For straightening bar, each of the two loose blocks on our press table needs an upright support that cradles the bar. Round bar up to 28 mm must not roll off; flat work may also be set on top.

The support stands on a block 176 mm wide across the table, and the bar runs along the table. Along the bar, the block's top is uncut for about 32 mm only, between two notches. The block bridges a 134 mm gap between the table's plates, and the support stands over the middle of that gap.

The press is limited to 209 kN and the ram pushes midway between the two supports, so each takes 104.5 kN straight down. With the table at its lowest, the ram is 856 mm above the block's top, and 750 mm of that must stay free for tall work. The blocks are lifted on and off by hand in a damp workshop. Plan for 3,000 supports a year.

The support is a plate on edge with a V in its top, laser-cut from 12 mm S355 and welded to the block.

The V is 90 degrees and 20 mm wide at the mouth. A round bar touches the flanks at 0.707 of its radius from the middle, so bars up to 28 mm lie inside. The root is rounded to 2 mm, because a sharp corner there would start a crack under the spreading force.

The top is 54 mm wide. Flat work rests on the two lands beside the V, 17 mm each: 104,500 / (2 × 17 × 12) = 256 MPa, below the yield of 355 MPa.

Sloped shoulders widen the plate to 114 mm at its foot. This spreads the force toward the table's plates and lowers the pressure on the block to 76 MPa. The 12 mm thickness leaves room for welds within the uncut 32 mm.

At 78 mm high it leaves 778 mm under the ram. It is tumbled for the hands, then powder-coated after welding.

The part in FreeCAD (millimetres):

```python
"""Vee plate, drawn lying flat: x runs across the table, y up from the block's top, z along the bar."""

import FreeCAD as App
import Part
from FreeCAD import Vector

VEE_W = 114
VEE_H = 78
VEE_T = 12
VEE_SIDE = 51
VEE_TOP = 54
VEE_NOTCH = 9

half = [(VEE_W / 2, 0), (VEE_W / 2, VEE_SIDE), (VEE_TOP / 2, VEE_H), (VEE_NOTCH + 1, VEE_H)]
points = half + [(0, VEE_H - VEE_NOTCH - 1)] + [(-x, y) for x, y in reversed(half)]
outline = Part.makePolygon([Vector(x, y, 0) for x, y in points + points[:1]])
plate = Part.Face(outline).extrude(Vector(0, 0, VEE_T))

# Round the root of the notch
root = [e for e in plate.Edges if e.BoundBox.XMin > -1 and e.BoundBox.XMax < 1]
result = plate.makeFillet(2, root)

Part.show(result)
```
